Needed: a mount that hangs a small gearmotor under a steel plate, in a moving ornament, and puts it back in the same place after a repair. The motor's front face is the datum, its shaft level and 16 mm below the plate.
- Motor: face 12 wide x 10 high, 4 mm boss, two M1.6 threads 9 mm apart, level with the shaft. The screws are 3 mm long and may enter 1.5 at most.
- Plate: two M2.5 threads, 20 mm apart, 7.5 mm behind the datum.
- Two 2 mm locating pins, 24 mm apart, stand 6 mm down from the plate. Their near sides are 2 mm in front of the datum.
- The crank's hub starts 4 mm in front of the datum.
- The crank's 2 mm pin, 7 mm off the shaft, runs in a level slot 18 mm long, which rides up and down centred on the shaft.
- A cell housing lies 30 mm below the plate.
- Load: 11 N up or down, 13 mm in front of the datum, when the motor stalls.
- 400 a year.

An angle does this job: one leg for the motor, one for the plate. It is laser-cut from brass sheet and bent once, so it needs no tooling of its own.

The sheet is 2 mm thick, which fills the space between motor and pins and lets the 3 mm screws enter just 1 mm. It is strong enough too: 11 N at 20.5 mm from the plate screws gives 226 N mm, over (28 − 6.8) × 2²/6 = 14.1 mm³ only 16 MPa. It hardly bends either: its second moment of area is (28 − 6.8) × 2³/12 = 14.1 mm⁴, and even with the full 226 N mm along all 23.5 mm from the screws to the shaft, the crank pin gives 226 × 23.5 × 20.5 / (110 000 × 14.1) = 0.07 mm.

The 28 mm width puts both pins on the front face. The plate screws pass through 3.4 mm holes, so the bracket can be pushed against the pins before they are tightened; the pins, not the screws, set how far forward it sits and keep it square. Sideways only the screws hold it, and their holes leave (3.4 − 2.5)/2 = 0.45 mm each way; the crank's slot has 18/2 − 7 − 2/2 = 1 mm to spare at each end, so this does no harm. A 4.2 mm hole takes the motor's boss. The flange reaches 12 mm back, past the screws, and the inside bend radius is 2 mm.

The part in build123d (millimetres):

```python
"""Motor bracket. The shaft lies on the z axis, which points to the crank; y is up. The motor seats on z = 0; the flange lies over it."""

from build123d import *

BOX_H = 68
PANEL = 4
FOOT_H = 2
HOUSING = 1
INNER_H = BOX_H - 2 * PANEL
FLOOR_Z = FOOT_H + PANEL
CEILING_Z = FLOOR_Z + INNER_H
SIDES = (-1, 1)
CHASSIS_T = 8
MOTOR_BLOCK_H = 9
MOTOR_BLOCK_Z = CEILING_Z + HOUSING - MOTOR_BLOCK_H
CHASSIS_Z = MOTOR_BLOCK_Z - CHASSIS_T
CRANK_Z = 34
MOTOR_HOLES = 9
BRACKET_T, BRACKET_R, BRACKET_W, BRACKET_CORNER = 2, 2, 28, 2  # so thick that the motor's screws end 0.7 short of its gears
BRACKET_UP, BRACKET_DOWN, BRACKET_FLANGE = CHASSIS_Z - CRANK_Z, 7, 12  # from the shaft, and from the motor's face
BRACKET_SCREW_X, BRACKET_SCREW_Y = 7.5, 10
BRACKET_HOLE, BRACKET_BOSS_HOLE, BRACKET_MOTOR_HOLE = 3.4, 4.2, 1.8

bend_y = BRACKET_UP - BRACKET_T - BRACKET_R
with BuildPart() as bracket:
    with BuildSketch(Plane.YZ) as profile:
        Polygon((-BRACKET_DOWN, 0), (BRACKET_UP - BRACKET_T, 0), (BRACKET_UP - BRACKET_T, -BRACKET_FLANGE), (BRACKET_UP, -BRACKET_FLANGE), (BRACKET_UP, BRACKET_T), (-BRACKET_DOWN, BRACKET_T), align=None)
        fillet(profile.vertices().sort_by_distance((bend_y, -BRACKET_R))[0], BRACKET_R)
        fillet(profile.vertices().sort_by_distance((BRACKET_UP, BRACKET_T))[0], BRACKET_R + BRACKET_T)
    extrude(amount=BRACKET_W / 2, both=True)
    fillet(bracket.edges().filter_by(Axis.Z).group_by(Axis.Y)[0] + bracket.edges().filter_by(Axis.Y).group_by(Axis.Z)[0], BRACKET_CORNER)
    Hole(BRACKET_BOSS_HOLE / 2)
    with GridLocations(MOTOR_HOLES, 0, 2, 1):
        Hole(BRACKET_MOTOR_HOLE / 2)
    with Locations(*[Plane((s * BRACKET_SCREW_Y, BRACKET_UP, -BRACKET_SCREW_X), z_dir=(0, 1, 0)) for s in SIDES]):
        Hole(BRACKET_HOLE / 2, 2 * BRACKET_T)

result = bracket.part
```
